Needed: 200 a year of a small hinged wing that lies between a binding chain and the side of a steel drum, and keeps the links off the drum beside the hinge.

- The hinge axis is upright. A fixed knuckle, 16 mm across and 75 mm long, is centred on the wing's mid-height.
- Two moving knuckles of the same diameter belong to the wing, from 38 to 88 mm above and below mid-height. A bolt head and a nut turn just past them.
- The chain crosses near mid-height with about 1,800 N of tension.
- Drums are 521 to 597 mm across.
- The wing must cover the first 80 mm or so from the hinge, and swing clear by hand to let the drum in.
- Used indoors. Low cost matters more than looks.

A chain under 1,800 N, bent round a drum of about 290 mm radius, presses inward with roughly 1,800 × 88 / 290 = 550 N over the wing's reach. That is light work for 5 mm mild steel.

The wing can stay flat. An 80 mm arc of even the smallest drum bulges by only about 3 mm, so rolling would add an operation for nothing. It is laser cut from S235 plate and needs only its knuckles welded on.

It is 80 mm long and 204 mm high, so there is plate well above and below the chain if the chain wanders. The hinge edge is set back 1.5 mm over the middle 77 mm, to clear the fixed knuckle. It steps back 4 mm beyond the moving knuckles, where the bolt's head and nut turn. The outer corners have an 8 mm radius, so they do not dig into the drum.

CAD program (CadQuery, mm):

```python
"""Chain plate. x runs out from the hinge edge, which stands 8 mm from the hinge axis; y runs up from mid-height."""

import cadquery as cq

PLATE_KNUCKLE_L = 50  # along the hinge, which is y here
KNUCKLE_Z = 38
HINGE_TOP = KNUCKLE_Z + PLATE_KNUCKLE_L
CLAMP_T = 5
CLAMP_H = 204
CLAMP_CORNER = 8
CHAIN_PLATE_L = 80


def clamp_outline(length, notch):
    """A clamp plate in the flat, from its hinge edge: relieved for the bolt's head and nut, and notched round the fixed knuckle."""
    half = [
        (notch, KNUCKLE_Z + 0.5),
        (0, KNUCKLE_Z + 0.5),
        (0, HINGE_TOP - 1),
        (4, HINGE_TOP - 1),
        (4, CLAMP_H / 2),
        (length, CLAMP_H / 2),
    ]
    return cq.Workplane("XY").polyline([(x, -y) for x, y in half] + half[::-1]).close()


wing = (
    clamp_outline(CHAIN_PLATE_L, 1.5)
    .extrude(CLAMP_T)
    .edges("|Z")
    .edges("<Y or >Y")
    .fillet(CLAMP_CORNER)
)

result = wing
```
